This part holds a push-button pendant between two hand grips, on top of an arm that is led by hand. Datum: the plane of the support tops and the front face that the operator looks at.

- Supports: two 30 mm round legs for M10 screws, 150 mm apart, 40 mm behind the front face.
- Pendant: 70 mm wide, 140 high, with two M5 threads in its back, 90 mm apart vertically. Its centre is 98 mm up.
- Grips: two upright bows of 25 mm bar, 150 mm apart, one each side of the pendant. Their feet meet the front face 28 and 178 mm up, and the hand holds them 95 mm ahead of it.
- Hands may push or pull with 300 N in any direction.
- No sharp edges. Oil mist.
- Yearly need: 20.

An upright face and a level foot call for an angle, and one bend in 8 mm S235 makes it without a seam. The blank is laser-cut, tumbled to break its edges, and the grips are welded on.

The middle of a grip lies 95 + 40 mm ahead of the legs and 103 mm above their tops, so the longest lever is 170 mm: 300 N × 170 mm = 51 N m. One hand may pull alone, and its grip stands over one leg, so the foot's whole width can't be counted on. If only the 40 mm strip centred on that leg carries the load, 29 mm of width remain beside the 11 mm hole, and the stress is 51 N m / (29 × 8² / 6 mm³), about 165 MPa. S235 yields at 235 MPa, so the foot holds.

Width and height follow the grips. At 190 × 198 mm, 7.5 mm remain beside and above their feet for a weld. The foot is 60 mm deep and covers the legs with 5 mm to spare. The bend has a 12 mm inside radius, and its outer curve ends 20 mm behind the face, ahead of the legs. The lower grip feet overlap this curve by 4.5 mm; the seam fills the half millimetre of gap.

The part in CadQuery (millimetres):

```python
"""Console. An angle whose face lies on y = 0 and whose foot points to -Y."""

import cadquery as cq

CONSOLE_W = 190
CONSOLE_H = 198
CONSOLE_FOOT = 60
CONSOLE_T = 8
CONSOLE_BEND = 12
LEG_X = 75
LEG_Y = -40
PENDANT_Z = 98
PENDANT_SCREW_Z = 45
CLEARANCE = {3: 3.4, 4: 4.5, 5: 5.5, 6: 6.6, 8: 9, 10: 11, 12: 13.5, 16: 17.5, 20: 22}
BOTH = (-1, 1)

t = CONSOLE_T
bend = CONSOLE_BEND + t
console = (
    cq.Workplane("YZ")
    .moveTo(0, CONSOLE_H)
    .lineTo(-t, CONSOLE_H)
    .lineTo(-t, bend)
    .tangentArcPoint((-CONSOLE_BEND, -CONSOLE_BEND))
    .lineTo(-CONSOLE_FOOT, t)
    .lineTo(-CONSOLE_FOOT, 0)
    .lineTo(-bend, 0)
    .tangentArcPoint((bend, bend))
    .close()
    .extrude(CONSOLE_W / 2, both=True)
    .edges("|Y").edges(">Z").fillet(8)
)

console = (
    console
    .copyWorkplane(cq.Workplane("XY", origin=(0, 0, t)))
    .pushPoints([(k * LEG_X, LEG_Y) for k in BOTH])
    .hole(CLEARANCE[10], t)
    .copyWorkplane(cq.Workplane("XZ", origin=(0, -t, 0)))
    .pushPoints([(0, PENDANT_Z + k * PENDANT_SCREW_Z) for k in BOTH])
    .hole(CLEARANCE[5], t)
)

result = console
```
